- Job: turn a small gearmotor's rotation into the push that swings a model airplane's wheel leg.
- Datum: the case face behind the first thrust bearing. The opposite face is 51.6 mm away.
- Bearings: one thrust ball bearing against each face, 3 mm bore, 8 mm outside, 3.5 mm wide. Leave 0.3 mm of end float.
- Motor: a 3 mm D shaft, 2.5 mm over the flat, comes through the first bearing and ends 6.5 mm from the datum. It must take no thrust.
- Nut: M4 x 0.7 thread, 7 mm long; its centre travels from 13 to 43 mm.
- Room: 7 mm across, up to 8.5 mm from the datum.
- Load: 300 N either way, at 0.11 N m.
- Greased, but open to damp air.
- 20,000 a year.

The screw has to take torque from a sliding shaft and give thrust to two bearings. I make it like a socket screw: a 6 mm head, 4.5 mm long, with a D socket 3.2 mm deep. The shaft reaches 3 mm into it with 0.08 mm of play, so it drives but can't be pushed. The head's end face bears on the first bearing, and about 1.5 mm of wall is left round the socket.

At the other end a 2.98 mm tip is turned to enter the second bearing, and its shoulder takes the thrust. Head and threaded length together are 44.3 mm, against 44.6 mm between the bearings, which gives the float.

Heading forms the socket together with the head, and the thread is rolled, so only the tip needs a lathe. Stainless 304 stands the damp.

CAD program (CadQuery, mm):

```python
"""Lead screw. The D shaft slides in its head and takes no thrust; head and tip's shoulder bear on the thrust bearings.

z = 0 is the head's underside, where the shank begins, 8 mm from the brief's datum; z runs toward the second bearing.
"""

import math

import cadquery as cq

THREAD_D = 4
PITCH = 0.7
THREAD_BLANK = THREAD_D - 0.65 * PITCH
HEAD_D = 6
HEAD_LENGTH = 4.5
SOCKET_DEPTH = 3.2
THREAD_Z, TIP_LENGTH, TIP_PLAY = (0.9, 39.8), 3.3, 0.02  # along the screw, from the head
BEARING_BORE = 3
CHAMFER = 0.3
SHAFT_D = 3
SHAFT_FLAT = 1
SHAFT_PLAY = 0.08


def turned(profile):
    """A solid of revolution about z through (radius, z) corners."""
    return cq.Workplane("XZ").polyline(profile).close().revolve(360, (0, 0, 0), (0, 1, 0))


def d_section(play):
    """The gearmotor's D shaft, grown by play."""
    r = (SHAFT_D + play) / 2
    flat = SHAFT_FLAT + play / 2
    h = math.sqrt(r**2 - flat**2)
    return cq.Sketch().arc((flat, h), (-r, 0), (flat, -h)).close().assemble()


def screw_head():
    """Half section of the lead screw's head, from the axis to the shank."""
    r = HEAD_D / 2
    return [(0, -HEAD_LENGTH), (r - 0.2, -HEAD_LENGTH), (r, 0.2 - HEAD_LENGTH), (r, -0.2), (r - 0.2, 0),
            (THREAD_BLANK / 2 + 0.2, 0), (THREAD_BLANK / 2, 0.2)]


blank, crest, tip = THREAD_BLANK / 2, THREAD_D / 2, (BEARING_BORE - TIP_PLAY) / 2
start, shoulder = THREAD_Z
end = shoulder + TIP_LENGTH
screw = turned([*screw_head(), (blank, start), (crest, start), (crest, shoulder), (tip, shoulder),
                (tip, end - CHAMFER), (tip - CHAMFER, end), (0, end)])
socket = (
    cq.Workplane("XY", origin=(0, 0, -HEAD_LENGTH))
    .placeSketch(d_section(SHAFT_PLAY))
    .extrude(SOCKET_DEPTH)
)

result = screw.cut(socket)
```
